A small outdoor bushing on an oil-filled transformer has a 20 mm brass stem running up through a porcelain tube, and this part closes the tube's top, where the ground end face has a 32 mm bore and is 86 mm across. An M20 nut on the stem, 30 mm across flats, presses the part down on a flat rubber gasket, 58 mm outside, 38 mm inside and 4 mm thick, which is to end up 3 mm thick; the stem itself is sealed by an O-ring of 19 mm bore and 3 mm cord. Air that collects at the top of the tube during oil filling must be let out through an M6 screw with a captive seal, and 160 pieces are needed a year. One bushing in four leans 14° from upright.

Two leak paths must be sealed and one air pocket emptied.

Below, a recess 58 mm wide and 2.5 mm deep walls in the gasket so that it can't be squeezed outward. With the gasket at 3 mm, the skirt stays 0.5 mm off the porcelain, so metal doesn't bear on the brittle edge.

Along the stem, the bore is 20.5 mm with a groove 25 mm across and 4 mm wide. It presses the O-ring's 3 mm cord to 2.5 mm.

Between the two is a chamber 32 mm across and 10 mm high. The 6 mm vent hole is centred at 7 mm, so its upper edge is level with the chamber's roof and little air stays behind. A spot face takes the screw's seal. On a leaning bushing the part must be turned so that the screw is on the uphill side before the nut is tightened; with the screw at the side, the roof would rise nearly 4 mm above the hole and keep about 0.5 ml of air.

The body is 64 mm across with an 8 mm radius on top, which leaves a flat of 48 mm for the nut.

Brass C360 matches the stem; the part is turned from bar and tinned.

The part in build123d (millimetres):

```python
"""Stem cap. Its skirt walls in the gasket, an O-ring in its bore seals the stem, and a screw vents the chamber over the porcelain"""

from build123d import *

STEM_D = 20
SMALL_BORE = 32
SMALL_CAP_D = 64
SMALL_CAP_H = 26
CAP_RECESS, CAP_CHAMBER_H, STEM_GROOVE, STEM_SEAL_Z = (58, 2.5), 10, (25, 4), 18
CAP_VENT, CAP_VENT_Z, CAP_VENT_R, CAP_VENT_SEAT = 6, 7, 31, 14
X, Y, Z = Vector(1, 0, 0), Vector(0, 1, 0), Vector(0, 0, 1)
ON_BASE = (Align.CENTER, Align.CENTER, Align.MIN)


def row(count, pitch):
    """Evenly spaced values about zero."""
    return [(k - (count - 1) / 2) * pitch for k in range(count)]


def frame(origin, z=Z, x=X):
    """A place with its z axis along z, and its x axis as near to x as may be."""
    z = Vector(z).normalized()
    return Location(Plane(origin, x - z * x.dot(z), z))


def radial(angle, radius, z):
    """A place on a cylinder, looking outward, with its y axis up."""
    return Rot(0, 0, angle) * frame((radius, 0, z), X, Y)


def boss(places, diameter, length, mode=Mode.ADD):
    """A cylinder along +z of each place, on the part at hand."""
    with Locations(*places):
        Cylinder(diameter / 2, length, align=ON_BASE, mode=mode)


def bore(places, diameter, length):
    boss(places, diameter, length, Mode.SUBTRACT)


def outline(points):
    """A sketch through points (x, y) or (x, y, corner radius)."""
    if sum(a[0] * b[1] - a[1] * b[0] for a, b in zip(points, [*points[1:], points[0]])) < 0:
        points = points[::-1]
    with BuildSketch() as sketch:
        Polygon(*[p[:2] for p in points], align=None)
        for radius in sorted({p[2] for p in points if len(p) > 2}):
            spots = [Vector(p[:2]) for p in points if p[2:] == (radius,)]
            fillet([v for v in sketch.vertices() if any((Vector(v) - s).length < 0.001 for s in spots)], radius)
    return sketch.sketch


def turned(profile):
    """A profile of (radius, z) revolved about z."""
    with BuildPart() as part:
        with BuildSketch(Plane.XZ):
            add(outline(profile))
        revolve(axis=Axis.Z)
    return part.part


r, hole, skirt, chamber, root = SMALL_CAP_D / 2, STEM_D / 2 + 0.25, CAP_RECESS[0] / 2, SMALL_BORE / 2, STEM_GROOVE[0] / 2
low, high = (STEM_SEAL_Z + z for z in row(2, STEM_GROOVE[1]))
with BuildPart() as part:
    add(turned([(chamber, 0), (skirt, 0), (skirt, -CAP_RECESS[1]), (r, -CAP_RECESS[1]), (r, SMALL_CAP_H, 8), (hole, SMALL_CAP_H), (hole, high), (root, high),
                (root, low), (hole, low), (hole, CAP_CHAMBER_H), (chamber, CAP_CHAMBER_H)]))
    bore([radial(90, chamber - 2, CAP_VENT_Z)], CAP_VENT, r)
    bore([radial(90, CAP_VENT_R, CAP_VENT_Z)], CAP_VENT_SEAT, r)

result = part.part
```
